This is the lower half of a drone's slide-in battery. x runs back from the plug end, y to the left seen from behind, z up from the underside; all in mm.

- Aircraft: side guides 28.5 apart, rails just under z 0, tail face at x 73. Behind the tail, keep within y ±20.
- Lid: meets this part at z 6.2, outline 75.5 × 28.2. Its latch bends from x 61; the latch's pad, 14 wide, reaches x 85 with its underside at z 14.7. It must be stopped after about 3 of travel, before it presses on the cell.
- Cell: 55 × 25 × 11, with 1.5 spare for its tabs.
- Board: 15 × 24.8 × 1, underside z 2, at the plug end. Power socket 9 wide at y −6.4, USB opening 8.4 wide at y 6. Its charger gives off 0.5 W near x 11, y 7.
- Finger and thumb pull the battery out.
- 100,000 a year.

The tray is a shallow ABS box with 1.2 mm side walls, injection moulded. Both socket windows run up to the joint, so the core forms them and no slide is needed.

From the plug end come the board on two side ledges, a 1 mm rib, then the cell. The rib keeps the cell from sliding into the board. Four slots of 8 × 1.2 mm under the charger let its heat out.

Both ledges run 0.3 mm past the board's edge, into the wall at the plug end. If they ended level with the board, they would stop 0.13 mm short of that wall and leave a sliver of steel in the core too thin to last.

The grip stands behind the tail, below the latch pad. Its rim, at z 11.6, stops the pad after 3.1 mm. A thumb can then press as hard as it likes without loading the cell. The grip is hollow, which keeps its walls thin enough to mould without sink marks.

It is 14.8 mm wide, with ribs on both sides for finger and thumb. The last rib stands out 1.4 mm and runs on 2.5 mm below the underside as a lip to pull on.

CAD program (build123d, mm):

```python
"""Battery tray, drawn in its place in the aircraft: x runs forward, the plug end is at x 18 and the underside at z 19."""

import math
from functools import cache
from build123d import *

WALL = 1.2
DRAFT = 1.0
LEAN = math.tan(math.radians(DRAFT))
PLAY = 0.1
PACK_X, PACK_HALF, PACK_Z, PACK_SEAM = (-57.5, 18), 14.1, (19, 33.5), 25.2
GRIP_END, GRIP_HALF, GRIP_LIP = -67, 7.4, 2.5  # the grip on the pack's tail; its last rib runs on underneath as a lip
GRIP_RIBS = ((GRIP_END + 0.7, 1.4), (-63.4, 0.6), (-60.6, 0.6))  # x, height
PACK_VENT_X, PACK_VENT_Y, PACK_VENT = 6.5, (3.4, 5.8, 8.2, 10.6), (8, 1.2)  # slots under the charger; the lid has the same ones over it
CELL, CELL_X, CELL_PLAY = (55, 25, 11), -56, 1.5  # the room at its tabs
LATCH_HALF = 7
LATCH_Z = (33.7, 35.4)
LATCH_STROKE = 3.1
PACK_BOARD, PACK_BOARD_Z = (1.6, 16.6, 12.4, 1), 21
POWER_Y = -6.4
USB_Y = 6
POWER_SOCKET = (6, 9, 3.1)


def outline(points, inset=0.0):
    """A face on XY through corners (x, y) or (x, y, radius), moved in by inset."""
    area = sum(a[0] * b[1] - b[0] * a[1] for a, b in zip(points, points[1:] + points[:1]))
    points = points if area > 0 else points[::-1]
    spots, ends, edges = [Vector(*p[:2]) for p in points], [], []
    for k, p in enumerate(points):
        u, v = (spots[k] - spots[k - 1]).normalized(), (spots[(k + 1) % len(spots)] - spots[k]).normalized()
        turn = math.atan2(u.cross(v).Z, u.dot(v))
        inward = Vector(-u.Y - v.Y, u.X + v.X).normalized()
        corner = spots[k] + inward * (inset / math.cos(turn / 2))
        r = max(p[2] - math.copysign(1, turn) * inset, 0.3) if len(p) > 2 else 0
        run = r * math.tan(abs(turn) / 2)
        ends.append((corner - u * run, corner + inward * math.copysign(r / math.cos(turn / 2) - r, turn), corner + v * run, r))
    for (a, m, b, r), after in zip(ends, ends[1:] + ends[:1]):
        edges += ([Edge.make_three_point_arc(a, m, b)] if r else []) + [Edge.make_line(b, after[0])]
    return Face(Wire(edges))


def oblong(x0, x1, y0, y1, r=0):
    return [(x, y, r) if r else (x, y) for x, y in ((x0, y0), (x1, y0), (x1, y1), (x0, y1))]


def block(points, z0, z1, inset=0.0, draft=DRAFT, edge=0.0):
    """A drafted prism that has its outline at z0 and narrows toward z1 (or widens, if draft is negative), where edge rounds it."""
    solid = Solid.extrude(Pos(0, 0, z0) * outline(points, inset), (0, 0, z1 - z0))
    way = (0, 0, math.copysign(1, z1 - z0))
    if draft:
        solid = solid.draft([f for f in solid.faces() if abs(f.normal_at().Z) < 0.5], Plane((0, 0, z0), z_dir=way), draft)
    return solid.fillet(edge, solid.faces().sort_by(Axis((0, 0, 0), way))[-1].edges()) if edge else solid


def brick(x0, x1, y0, y1, z0, z1):
    return Solid.make_box(abs(x1 - x0), abs(y1 - y0), abs(z1 - z0), Plane((min(x0, x1), min(y0, y1), min(z0, z1))))


def pair(*shapes):
    """The left-hand shapes and their mirror images."""
    return [*shapes, *(s.mirror(Plane.XZ) for s in shapes)]


def pack_skin(up, t=0.0):
    z = PACK_Z[1] - t * 0.85 if up > 0 else PACK_Z[0] + t * 0.85
    return block(oblong(*PACK_X, -PACK_HALF, PACK_HALF, 2.2), PACK_SEAM - up * bool(t), z, t - LEAN * bool(t), edge=1.5 - t)


def pack_grip():
    """The grip under the latch's pad, with ribs for finger and thumb; its rim stops the pressed latch well over the cell."""
    top, shapes = LATCH_Z[0] - LATCH_STROKE, []
    for x0, x1, proud, low in [(GRIP_END + 0.3, PACK_X[0] + 1, 0, PACK_Z[0])] + [(x - 0.7, x + 0.7, proud, PACK_Z[0] + (0.6 if k else -GRIP_LIP)) for k, (x, proud) in enumerate(GRIP_RIBS)]:
        shapes += [block(oblong(x0, x1, -GRIP_HALF - proud, GRIP_HALF + proud, 0.45 * bool(proud)), PACK_SEAM, z) for z in (low, top)]
    rear_wall = block(oblong(PACK_X[0], PACK_X[0] + WALL - 0.05, -LATCH_HALF - 0.85, LATCH_HALF + 0.85), PACK_SEAM, top)
    return [*shapes, rear_wall, block(oblong(PACK_X[0], PACK_X[0] + 2.5, -GRIP_HALF, GRIP_HALF), PACK_SEAM, PACK_Z[0])]


def grip_hollow():
    return block(oblong(GRIP_END + 1.5, PACK_X[0] - 0.15, WALL + 0.2 - GRIP_HALF, GRIP_HALF - WALL - 0.2), PACK_Z[0] + WALL, LATCH_Z[0], draft=-0.5)


def pack_vents(z):
    with BuildSketch(Plane.XY.offset(z)) as slots:
        with Locations(*((PACK_VENT_X, y) for y in PACK_VENT_Y)):
            SlotOverall(*PACK_VENT)
    return slots.sketch


def pack_windows():
    return [brick(PACK_X[1] - 2, PACK_X[1] + 1, y - w / 2, y + w / 2, PACK_BOARD_Z + PACK_BOARD[3] - 0.1, PACK_SEAM + 2) for y, w in ((POWER_Y, POWER_SOCKET[1] + 0.3), (USB_Y, 8.4))]


@cache
def make_battery_tray():
    x0, x1, half, _ = PACK_BOARD
    floor, front = PACK_Z[0] + 0.7, CELL_X + CELL[0] + CELL_PLAY
    with BuildPart() as tray:
        add([pack_skin(-1), *pack_grip()])
        add([pack_skin(-1, WALL), grip_hollow()], mode=Mode.SUBTRACT)
        # Ledges under the board, which run on into the end wall, and a rib between it and the cell
        add(pair(brick(x0, x1 + 0.3, half - 1, half + 0.8, floor, PACK_BOARD_Z)))
        add(brick(front, x0 - PLAY, -6, 6, floor, PACK_BOARD_Z + 0.9))
        add(pack_windows(), mode=Mode.SUBTRACT)
        extrude(pack_vents(PACK_Z[0] - 0.5), amount=2, mode=Mode.SUBTRACT)
    return tray.part


result = make_battery_tray()
```
